A housing is wanted for the back of a putting machine's moving head, to keep fingers off the swing drive and carry small equipment. Measured from the swing axis and the post's middle, it meets a front lid whose rim lies 56 mm forward, 204 mm wide, from 160 mm above to 752 mm below. The motor inside reaches 60 mm back, 90 mm to each side and 138 mm up, and gives off heat. A head block offers M4 threads 71 mm back, 35 mm above and below the axis; two threaded posts end in the same plane, 725 mm below and 76 mm out. Four 12 mm spacers for a screen pass out at 30 mm each way. The sliding post, with its duct 103 mm wide and reaching 53.5 mm back, leaves through the bottom; lock nuts and a plug stand 1.5 mm out of the duct's sides and run through there too. The far side takes a 22 mm stop button and a card reader, the near side the screen's leads. Under the bottom, on each side of the post, sticks a safety edge 19 mm wide and 105 mm long, which stops the head on a hand; one lead joins the two edges through the housing, and a second runs from the far edge into it. 50 a year, indoors.

This is a deep, plain tub, 912 × 204 mm and 130 mm deep, so it is vacuum-formed from ABS with a 3 mm wall. Sides drafted by 3° and rounded edges let it leave the form. Its inside back face lies 71 mm behind the post's middle, right on the head block and the two posts, so four M4 screws hold it with no brackets.

The bottom is notched 110 mm wide, which leaves about 3.5 mm beside and behind the duct, and 2 mm beside the nuts and the plug. The notch is open to the front, so the shell comes off straight backward with the post in place, once the screen and its arm, which covers the two upper screws, are off the spacers.

Behind the motor, 27 holes of 8 mm let heat out and keep fingers from the belt. The screen's spacers pass through 14 mm holes without touching, so a push on the screen goes to the head block and not into the plastic.

The stop button, the leads' grommet and the card reader's cable have round holes, and the safety edges' leads have three of 4.5 mm in the bottom, all drilled after forming.

The part in CadQuery (millimetres):

```python
"""Rear shell.

x runs backward from the lid's rim, which lies 56 in front of the post's middle, y to the far side and z up the post; the swing axis is at z = 1200.
The places of the holes in the sides are given as (distance behind the post's middle, z).
"""

import math
import cadquery as cq

SIDES = (-1, 1)
CLEAR = {3: 3.4, 4: 4.5, 5: 5.5, 6: 6.6, 8: 9, 10: 11}


def sin(angle):
    return math.sin(math.radians(angle))


def cos(angle):
    return math.cos(math.radians(angle))


def tan(angle):
    return math.tan(math.radians(angle))


def corners(a, b):
    return [(i * a, j * b) for i in SIDES for j in SIDES]


SWING_W = 1200
SHELL_WALL = 3
SEAM_U = -56
REAR_DEEP = 130
REAR_HALF = 102
REAR_W = (448, 1360)
REAR_CORNER = 26
REAR_DRAFT = 3
REAR_EDGE = 14
SEAM_GAP = 0.4
NOTCH_HALF, NOTCH_U = 55, 57
SHELL_POSTS = [(-76, 475), (76, 475)]
REAR_SCREWS = [(0, -35), (0, 35)]
GROMMET_AT = (20, 1180)
GROMMET_HOLE = 26
REAR_VENTS, REAR_VENT_D = [(16 * i, 1284 + 16 * j) for i in range(-4, 5) for j in range(3)], 8  # behind the swing motor
READER_AT, READER_HOLE = (5, 950), 8  # a card and its hand pass 200 under the stop button
MUSHROOM_AT, MUSHROOM_D = (0, 1225), 22  # the stop button, at hand height on the far side
SOLE = cq.Plane(origin=(0, 0, REAR_W[0]), xDir=(cos(REAR_DRAFT), 0, sin(REAR_DRAFT)), normal=(-sin(REAR_DRAFT), 0, cos(REAR_DRAFT)))
EDGE_V = 65.5
EDGE_LEADS, EDGE_HOLE = [(98, -EDGE_V), (98, EDGE_V), (14, EDGE_V)], 4.5
BLOCK_BOLTS = corners(30, 30)
MOUNT_SPACER = (12, 30)


def block(x, y, z):
    return cq.Workplane("XY").box(x[1] - x[0], y[1] - y[0], z[1] - z[0], centered=False).translate((x[0], y[0], z[0]))


def both(half):
    return (-half, half)


def drill(spots, d):
    """Holes that go in through the back wall."""
    return cq.Workplane("YZ", origin=(REAR_DEEP, 0, 0)).pushPoints(spots).circle(d / 2).extrude(-SHELL_WALL)


def about(centre, spots):
    return [(centre[0] + x, centre[1] + y) for x, y in spots]


def tub_body(t, deep, edge):
    """Half of the column's head, with its rim at x = 0."""
    grow = t * tan(REAR_DRAFT)
    outline = (
        cq.Sketch()
        .rect(2 * (REAR_HALF - t + grow), REAR_W[1] - REAR_W[0] - 2 * (t - grow))
        .vertices()
        .fillet(REAR_CORNER - t + grow)
    )
    return (
        cq.Workplane("YZ", origin=(-t, 0, sum(REAR_W) / 2))
        .placeSketch(outline)
        .extrude(deep, taper=REAR_DRAFT)
        .faces(">X")
        .edges()
        .fillet(edge - t)
    )


def flank(spot, side):
    """A place on the rear shell's side: z out of the wall, y up the post."""
    x, z = spot[0] - SEAM_U, spot[1]
    return cq.Plane(
        origin=(x, side * (REAR_HALF - x * tan(REAR_DRAFT)), z),
        xDir=(-side * cos(REAR_DRAFT), sin(REAR_DRAFT), 0),
        normal=(sin(REAR_DRAFT), side * cos(REAR_DRAFT), 0),
    )


shell = (
    tub_body(0, REAR_DEEP, REAR_EDGE)
    .cut(tub_body(SHELL_WALL, REAR_DEEP, REAR_EDGE))
    .cut(block((-1, SEAM_GAP), both(REAR_HALF + 1), (REAR_W[0] - 1, REAR_W[1] + 1)))
    .cut(block((-1, NOTCH_U - SEAM_U), both(NOTCH_HALF), (REAR_W[0] - 1, REAR_W[0] + 12)))
    .cut(drill(about((0, SWING_W), REAR_SCREWS) + SHELL_POSTS, CLEAR[4]))
    .cut(drill(about((0, SWING_W), BLOCK_BOLTS), MOUNT_SPACER[0] + 2))
    .cut(drill(REAR_VENTS, REAR_VENT_D))
)
for spot, side, d in ((GROMMET_AT, -1, GROMMET_HOLE), (READER_AT, 1, READER_HOLE), (MUSHROOM_AT, 1, MUSHROOM_D + 0.3)):
    shell = shell.cut(cq.Workplane(flank(spot, side)).circle(d / 2).extrude(2 * SHELL_WALL, both=True))
shell = shell.cut(cq.Workplane(SOLE).pushPoints(EDGE_LEADS).circle(EDGE_HOLE / 2).extrude(2 * SHELL_WALL, both=True))

result = shell
```
